- Holds one leg of a basket's swinging handle away from the rim, and provides part of the drag that keeps the handle up.
- Distances are from the basket's axis: rim face at 90 mm, curved to that radius and 10 mm high; flat inner face of the handle at 99 mm.
- The handle is 16 mm wide here.
- A 3 mm rivet passes through and clamps the stack with 28 N when new and 15 N when the wood has dried.
- The handle swings up to 107° each way. Its weight makes up to 7 N·mm at each pivot, and the drag must exceed that.
- Lifting puts up to 30 N across the rivet.
- Visible, and touched by hands.
- Two per basket: 20,000 a year.

The two faces fix the length at 9 mm. What remains is to get enough drag from a part that is cheap to make.

I choose maple dowel, 12.5 mm across, which stays inside the 16 mm handle. It overhangs the 10 mm rim face by 1.25 mm above and below. With a friction coefficient of about 0.35 and a mean contact radius of 4.2 mm, the dry joint gives 15 × 0.35 × 4.2 = 22 N·mm, three times what the handle's weight needs. The friction value is still to be tested, and so is whether the spacer slips first on the curved rim, where the drag is lower.

The bore is a plain 3.2 mm, so the rivet has 0.2 mm of play. The outer edges have 0.3 mm chamfers against splinters.

Both ends are flat. On the 90 mm curve of the rim that leaves a gap of about 0.2 mm at the sides, which I accept rather than shape one end and have to fit it the right way round. The part is turned, drilled and parted from the bar.

The part in OpenSCAD (millimetres):

```openscad
// Spacer. Z is its own axis, pointing outward; z = 0 is the end on the rim, 90 mm from the basket's axis.

$fn = 96;

PIVOT_HOLE = 3.2; // the spacer's bore, for the 3 mm rivet
SPACER_D = 12.5;
SPACER_L = 9;
SPACER_CHAMFER = 0.3;

// half section: bore on the left, chamfered rim on the right
module spacer() {
    rotate_extrude()
        polygon([
            [PIVOT_HOLE / 2, 0],
            [SPACER_D / 2 - SPACER_CHAMFER, 0],
            [SPACER_D / 2, SPACER_CHAMFER],
            [SPACER_D / 2, SPACER_L - SPACER_CHAMFER],
            [SPACER_D / 2 - SPACER_CHAMFER, SPACER_L],
            [PIVOT_HOLE / 2, SPACER_L]
        ]);
}

spacer();
```
